An operator reads the state of a sealed drive unit from three small lights in its front wall. This part brings one lamp's light from the circuit board to the outside.
- Wall: aluminium, 3.5 mm thick, with a 4.0 mm round hole.
- The lamp sits opposite the hole, on a board whose face is 7.9 mm behind the wall's inner face. Leave at least 3 mm above the board for it.
- The next hole is 7 mm away, centre to centre.
- It is put in from inside, before the boards, and must not come out when pressed or pulled from outside.
- The hole must stay closed to splashing water, and the outer end should not stand proud.
- Needed: 30,000 a year.

Clear polycarbonate, injection moulded, suits a small solid light path in this number.

The outer length is 3.8 mm in diameter and 3.5 mm long, so it ends flush with the wall and leaves 0.1 mm all round at the collar, widening to 0.17 mm at the outer end, for the adhesive that seals and holds it. A 6 mm collar, 1.5 mm thick, rests on the wall's inner face. It stops the guide from being drawn outward and still leaves 1 mm to the next one.

Behind the collar a 4 mm stem continues to 4.5 mm from the wall. It catches the light close to the lamp and stays 3.4 mm off the board.

All three lengths taper slightly away from the plane of the wall's inner face. The mould parts there and is gated at the collar's rim, so both ends can be polished and carry no gate mark.

The part in CadQuery (millimetres):

```python
"""Light guide."""

import cadquery as cq

WALL = 3.5
LIGHT_D = 4
GUIDE_COLLAR, GUIDE_STEM, BOND_LINE = (6, 1.5), 4.5, 0.1
DRAFT = 1 / 50  # radius lost per mm of length, away from z = 0

tip_r = LIGHT_D / 2 - BOND_LINE
collar_r, collar_h = GUIDE_COLLAR[0] / 2, GUIDE_COLLAR[1]
stem_r = LIGHT_D / 2

guide = (
    cq.Workplane("XZ")
    .polyline([
        (0, WALL),
        (tip_r - WALL * DRAFT, WALL),
        (tip_r, 0),
        (collar_r, 0),
        (collar_r - collar_h * DRAFT, -collar_h),
        (stem_r - collar_h * DRAFT, -collar_h),
        (stem_r - GUIDE_STEM * DRAFT, -GUIDE_STEM),
        (0, -GUIDE_STEM),
    ])
    .close()
    .revolve(360, (0, 0, 0), (0, 1, 0))
)

result = guide
```
